A PDU's outlet face is a 1 mm steel panel with two rows of eight outlets, and only narrow columns of steel are left between them. A plug pushed or pulled with 60 N bends the nearest columns. We need a stiffener behind the panel, between the rows, that shares the load among all of them.

Datum: panel's inner face, on the midline between the rows; x from the case's middle.
- Columns: 7.25 wide at x = -145.98 to -13.78 in steps of 33.05; 11.25 wide from 15.65 to 26.9, its outlets' centres midway at 22.13; 6.4 wide at 59.3. Free panel at 95.1.
- Outlet bodies come within 1.9 of the midline, above and below.
- Their snap barbs start 14.5 from it.
- Busbars cross 33.6 behind the panel.
- A breaker stands against the panel from x = 96.8 on, and from 0.9 above the midline up.
- Slots in the panel for locating: 4.2 x 1.2, at x = -121.45 and 77.1.

Dry indoor air. 4,000 a year.

The gap between the outlet bodies is 3.8 mm, so the stiffener has to be thin and gain its stiffness from depth. A flat web of 1.0 mm galvanised steel reaches 20 behind the panel and leaves 1.4 to the bodies on either side. Between its tabs it is 17.7 deep, with a second moment of 1 x 17.7³/12 = 462 mm⁴. It also ends well before the busbars. Its last 0.8 of length passes 0.4 below the breaker, so the tabs have to bend down.

Eight tabs, 5 wide, bend down from the web, one behind each column and one beyond the last outlet. They fit the narrowest column of 6.4 and reach 11.5 below the midline, 3 short of the barbs. They are laser-welded to the panel along their edges, where the zinc can escape.

Two tenons, 4 x 1, enter the slots with 0.1 of play all round and end flush with the panel's front, so the rib needs no welding jig to find its place.

It is blanked in a small die. All tabs share one bend line, and the brake's tools leave out the tenons.

The part in CadQuery (millimetres):

```python
"""Rib. y = 0 is the panel's inner face, y runs into the case; z = 0 is the web's upper face, 0.5 above the midline."""

import cadquery as cq

SHEET, BEND_R = 1, 0.8
RELIEF_DEPTH = SHEET + BEND_R + 0.5
C13_XS = [-162.5 + 33.05 * i for i in range(6)]
C19_XS = [41.5, 77.1]
XS = C13_XS + C19_XS
RIB_XS = [(a + b) / 2 for a, b in zip(XS, XS[1:])] + [C19_XS[-1] + 18]
RIB_DEPTH, RIB_TAB_W, RIB_TAB_L = 20, 5, 12
TENON_XS = (C13_XS[1] + 8, C19_XS[-1])
TENON_W = 4
OUTER_R = BEND_R + SHEET

# flat strip
part = (
    cq.Workplane("XY")
    .center((RIB_XS[0] + RIB_XS[-1]) / 2, (RELIEF_DEPTH + RIB_DEPTH) / 2)
    .rect(RIB_XS[-1] - RIB_XS[0] + RIB_TAB_W, RIB_DEPTH - RELIEF_DEPTH)
    .extrude(-SHEET)
)

# tabs bent down from the strip
tab = (
    cq.Workplane("YZ")
    .moveTo(RIB_DEPTH, 0)
    .lineTo(OUTER_R, 0)
    .radiusArc((0, -OUTER_R), -OUTER_R)
    .lineTo(0, -RIB_TAB_L)
    .lineTo(SHEET, -RIB_TAB_L)
    .lineTo(SHEET, -OUTER_R)
    .radiusArc((OUTER_R, -SHEET), BEND_R)
    .lineTo(RIB_DEPTH, -SHEET)
    .close()
    .extrude(RIB_TAB_W / 2, both=True)
)
for x in RIB_XS:
    part = part.union(tab.translate((x, 0, 0)))

# tenons
tenons = (
    cq.Workplane("XY")
    .pushPoints([(x, (RELIEF_DEPTH - SHEET) / 2) for x in TENON_XS])
    .rect(TENON_W, RELIEF_DEPTH + SHEET)
    .extrude(-SHEET)
)

result = part.union(tenons)
```
